Six identical worm drives move a prosthetic hand, so this part is needed 1,200 times a year.

z = 0 is the point opposite the wheel's axis, 11 mm away. The wheel is bronze, 25 teeth, module 0.6, with teeth 1.13 mm thick at the pitch line. Right-handed, 25 turns to one of the wheel.

Bearings: a plain bronze bush, 3 mm bore, whose 7 mm flange faces the thread at z = 7.8 and which ends at 10.7; and a threaded bronze cap, 3 mm bore, from z = -9.3 to -6.3. A gear or coupling with a 2 mm bore and a flat 0.75 mm from the centre drives it from z = 11 to 13.6. The room is 8.6 mm wide in the five digits, and a bore of 8.5 mm in the thumb's swing. The worm goes in through the cap's thread, which is bored 8.5 mm.

A grip pushes the worm toward the bush with 155 N, and a carried load with up to 1,320 N. The wheel must not drive the worm back, even when greased. Speed is about 470 rpm.

Not being driven back decides the thread: one start on a 7 mm pitch diameter gives a lead angle of 4.9°. The thread alone then locks down to a friction of about 0.08. To gain more, a 4.8 mm shank bears on the bush's flange, and its drag lowers the limit to about 0.055. That face is 11 mm², so 1,320 N gives 120 MPa, a static load.

The thread is 8.32 mm outside and clears the room by 0.14 mm a side in the digits, and the 8.5 mm bores by 0.09 mm. Its gaps are 1.22 mm wide, so the steel thread is thin and leaves the bronze its thick teeth.

The journals are 2.96 mm for running in 3 mm bores. A shoulder at z = -6.25 leaves 0.05 mm before the cap, and the driven end has its flat.

It is turned from 420 stainless, hardened to 50 HRC against wear, ground on journals and thrust face, and polished to spare the bronze.

The part in build123d (millimetres):

```python
"""Worm. One start, right-handed. A grip presses its shank on the bush's flange; with that drag it locks down to a friction of 0.055."""

from math import pi, radians, tan
from build123d import *

ADD = Mode.ADD
CUT = Mode.SUBTRACT
UP = (0, 0, 1)
FAR = 150
RUN = 0.04
MODULE = 0.6
WORM_PD = 7
THINNED = 0.28
PRESSURE_ANGLE = 20
LEAD = pi * MODULE
WORM_ADDENDUM, WHEEL_ADDENDUM, TIP_ROOM = 0.66, 0.7, 0.12  # long teeth, of which two are always in mesh
WORM_OD = WORM_PD + 2 * WORM_ADDENDUM
GORGE_R = WORM_PD / 2 - WHEEL_ADDENDUM
WORM_ROOT = 2 * (GORGE_R - TIP_ROOM)
WORM_L, WORM_NECK_D, WORM_NECK, WORM_SHANK_D, JOURNAL_D, WORM_TAIL, STUB_D, STUB, STUB_FLAT = 8.6, 5, -6.25, 4.8, 3, -8.9, 2, (11, 13.6), 0.75
BUSH_SEAT = (8.4, 10.8)
BUSH_FLANGE = (7, 0.6)


def way(place, direction):
    return tuple((place * Pos(direction)).position - place.position)


def outline(*corners):
    """A closed sketch through the corners; a third number rounds its corner."""
    with BuildSketch() as sketch:
        Polygon(*[c[:2] for c in corners], align=None)
        for u, v, r in (c for c in corners if len(c) == 3 and c[2]):
            fillet(sketch.vertices().sort_by_distance((u, v, 0))[0], r)
    return sketch.sketch


def patch(u0, u1, v0, v1, low=0, high=None):
    """A rectangle whose lower and upper corners are rounded."""
    high = low if high is None else high
    return outline((u0, v0, low), (u1, v0, low), (u1, v1, high), (u0, v1, high))


def along_z(sketch, z0, z1, mode=ADD, at=Pos()):
    extrude(at * Pos(0, 0, z0) * sketch, z1 - z0, dir=way(at, UP), mode=mode)


def turned(*corners, mode=ADD, at=Pos()):
    """Revolves an outline of radii and heights about z."""
    revolve(at * Plane.XZ.location * outline(*corners), Axis(at.position, way(at, UP)), mode=mode)


THRUST_FACE = BUSH_SEAT[0] - BUSH_FLANGE[1]


def worm_profile(stock=0.0):
    """Radii and heights from the tail to the stub; stock is what the journals keep for grinding."""
    journal, neck, half = (JOURNAL_D - RUN) / 2 + stock, WORM_NECK_D / 2, WORM_L / 2
    return [(JOURNAL_D / 2 - 0.3, WORM_TAIL), (journal, WORM_TAIL + 0.3 + stock), (journal, WORM_NECK), (neck, WORM_NECK), (neck, -half), (WORM_OD / 2 - 0.9, -half), (WORM_OD / 2, 0.5 - half),
            (WORM_OD / 2, half - 0.5), (WORM_OD / 2 - 0.9, half), (WORM_SHANK_D / 2, half), (WORM_SHANK_D / 2, THRUST_FACE + stock), (journal, THRUST_FACE + stock), (journal, STUB[0]),
            (STUB_D / 2 + stock, STUB[0]), (STUB_D / 2 + stock, STUB[1] - 0.2 - stock), (STUB_D / 2 - 0.2, STUB[1])]


half = lambda r: LEAD / 4 + THINNED / 2 + (r - WORM_PD / 2) * tan(radians(PRESSURE_ANGLE))
root, out = WORM_ROOT / 2, WORM_OD / 2 + 0.2
with BuildPart() as groove:
    with BuildLine() as turn:
        Helix(LEAD, LEAD, WORM_PD / 2)
    sweep(Plane.XZ * outline((root, -half(root)), (out, -half(out)), (out, half(out)), (root, half(root))), turn.line, is_frenet=True)
with BuildPart() as worm:
    turned((0, WORM_TAIL), *worm_profile(), (0, STUB[1]), at=Rot(0, 0, 45))
    for k in range(-3, 3):
        add(Pos(0, 0, k * LEAD) * groove.part, mode=CUT)
    along_z(patch(STUB_FLAT, STUB_D, -STUB_D, STUB_D), STUB[0], FAR, CUT)

result = worm.part
```
